A lift's gearmotor is screwed to the outside of a thin-walled steel mast, and this part gives it a firm seat from within.

Datum: the motor's output axis; x to the rear, z up, in mm.

- The mast's wall is 3 thick and flat. Behind it the part has room from x = -105 to 48 and 20 in depth; from x = 48 on, the lift's sliders run up and down, 6 from the wall.
- The mast's base plate lies at z = -98.
- The gearmotor has a round boss of 70, which passes inward, and a 12 thick flange with four M8 screws at (±32, -74) and (±32, 99). The screws are driven from outside, and no hand reaches behind.
- The lift chain pulls upward with up to 2.8 kN, 85 inside the wall's outer face.
- Yearly number: 300.

Three millimetres of wall hold little more than two turns of an M8 thread, and nobody can hold a nut behind it. So the threads go into a plate welded inside the wall.

The chain's pull tips the gearmotor with 2,800 N × 85 mm = 238 N m. Over the 173 mm between upper and lower screws that is about 0.7 kN for each. A 10 mm plate gives eight turns of thread, which is ample, and uses half the depth available.

S235 welds to the mast and to its base plate. The pad therefore reaches down to the base, at z = -98, and passes part of the pull straight into it. It extends to z = 115, above the upper screws, and from x = -100 to 45 to spread the load over the wall.

Laser cutting makes the outline and the 70.4 mm opening for the boss. The four holes are then tapped.

The part in FreeCAD (millimetres):

```python
"""Gearbox pad, drawn flat: x to the rear, y up, z from the wall inward. The motor's output axis lies at x = -20, y = 385."""

from math import sqrt
import FreeCAD as App
import Part
from FreeCAD import Vector

DECK_Z = 275
FOOT_T = 12
MAST_Z = DECK_Z + FOOT_T
CHAIN_X = -20
DRIVE_Z = 385
GEARBOX_SCREWS, GEARBOX_BOSS = [(x, z) for x in (-32, 32) for z in (-74, 99)], 70  # the sprocket passes through the boss's hole
PAD_X, PAD_TOP, PAD_T = (-120, 25), 500, 10
CORNER_R = 8


def holes(points, d):
    """Cylinders through the pad's thickness, to cut at these points."""
    return [Part.makeCylinder(d / 2, PAD_T, Vector(x, y, 0)) for x, y in points]


left, right = PAD_X
r = CORNER_R
m = r - r / sqrt(2)  # from the sides to the middle of a corner's arc
outline = Part.Wire([
    Part.LineSegment(Vector(left, MAST_Z, 0), Vector(right, MAST_Z, 0)).toShape(),
    Part.LineSegment(Vector(right, MAST_Z, 0), Vector(right, PAD_TOP - r, 0)).toShape(),
    Part.Arc(Vector(right, PAD_TOP - r, 0), Vector(right - m, PAD_TOP - m, 0), Vector(right - r, PAD_TOP, 0)).toShape(),
    Part.LineSegment(Vector(right - r, PAD_TOP, 0), Vector(left + r, PAD_TOP, 0)).toShape(),
    Part.Arc(Vector(left + r, PAD_TOP, 0), Vector(left + m, PAD_TOP - m, 0), Vector(left, PAD_TOP - r, 0)).toShape(),
    Part.LineSegment(Vector(left, PAD_TOP - r, 0), Vector(left, MAST_Z, 0)).toShape(),
])

pad = Part.Face(outline).extrude(Vector(0, 0, PAD_T))
pad = pad.cut(holes([(CHAIN_X, DRIVE_Z)], GEARBOX_BOSS + 0.4))
pad = pad.cut(holes([(CHAIN_X + x, DRIVE_Z + z) for x, z in GEARBOX_SCREWS], 8))

result = pad
Part.show(result)
```
